A linear axis runs on two rows of 3.175 mm balls between its slider and the walls of its aluminium base. Design the running surface on the base's side. Two identical pieces, one turned over, share each wall groove.

All sizes are from the line of the ball centres, outwards:
- Wall face at 1 mm; groove floor at 5 mm. The groove is 6.00 mm high, centred on the line, in a base 650 mm long.
- Each ball touches each piece at 45 degrees, with 0.002 mm of preload.
- A 0.6 mm wire, centred 2.15 mm out, and plastic tongues 1.1 mm high that reach 1.8 mm out travel with the slider behind the balls. They must not touch.
- The slider's own track comes to 0.45 mm on the other side of the line.
- Load: up to 85 N a ball over 4,000 km, greased, and 570 N in a blow at an end stop.
- The slider is run in from the end, with its balls loaded.
- 24,000 pieces a year.

Point contacts of 85 N, repeated over 4,000 km, and blows of 570 N call for hardened steel, so the rail is 100Cr6, milled from flat bar, hardened and ground.

With two pieces in a groove, each needs only one flank. I grind it to R1.7, slightly wider than the ball's 1.59 mm radius, with its centre shifted so that contact falls at 45 degrees.

The section is 4.55 mm deep and 3.015 mm high. Two rails make 6.03 mm in a 6.00 mm groove, a press fit of 0.03 mm. Chamfers of 0.3 mm at the back lead them in.

Wire and tongues need a way through, so each rail carries half of a furrow 1.6 mm high that reaches 2.6 mm out. Behind it the pair still bears on itself over 2.1 mm, and this is why the rail is so deep.

The length is 649 mm, so it can't stand proud of the base. Over the last millimetre at each end the flank falls back by 0.3 mm, which lets the balls in.

The part in CadQuery (millimetres):

```python
"""Base rail."""

import math
import cadquery as cq

BASE_L = 650
BALL_D = 3.175
TRACK_X = 25
BASE_GAUGE = 60
GROOVE_H = 6
RAIL_GAP, RAIL_TIGHT, RAIL_LEAD_IN = 0.45, 0.03, 0.3
BASE_RAIL_BACK = BASE_GAUGE / 2 - TRACK_X
ARCH_R = 1.7
PRELOAD = 0.002
ARCH_SHIFT = (ARCH_R - BALL_D / 2 + PRELOAD) * math.cos(math.radians(45))
MOUTH, MOUTH_L, CROWN, CROWN_L = 0.3, 1, 0.015, 5  # all tracks flare at their ends; the slider's also ease off, so that a ball takes its load gradually
FURROW_W, FURROW_X = 1.6, 2.6  # between the base's rails, for the wire and the plastic tongues


def track_ease(length, crowned):
    """(y, how far the flanks stand back) at each place where that changes, from one end of a rail to the other."""
    end = length / 2
    half = [(end - MOUTH_L - CROWN_L, 0), (end - MOUTH_L, CROWN), (end, MOUTH)] if crowned else [(end - MOUTH_L, 0), (end, MOUTH)]
    return [(-y, ease) for y, ease in half[::-1]] + half


length = BASE_L - 1
back = BASE_RAIL_BACK
relief = cq.Workplane("XZ").slot2D(2 * FURROW_X, FURROW_W).extrude(length / 2, both=True)
crowned = False

track = (
    cq.Workplane("XY", origin=(-ARCH_SHIFT, 0, -ARCH_SHIFT))
    .polyline([(0, length / 2), (0, -length / 2)] + [(-ARCH_R - ease, y) for y, ease in track_ease(length, crowned)])
    .close()
    .revolve(360, (0, 0, 0), (0, 1, 0))
)

bar = (
    cq.Workplane("XZ")
    .moveTo(RAIL_GAP, 0)
    .rect(back - RAIL_GAP, (GROOVE_H + RAIL_TIGHT) / 2, centered=False)
    .extrude(length / 2, both=True)
    .edges("|Y and >X")
    .chamfer(RAIL_LEAD_IN)
    .cut(relief)
    .cut(track)
)

result = bar
```
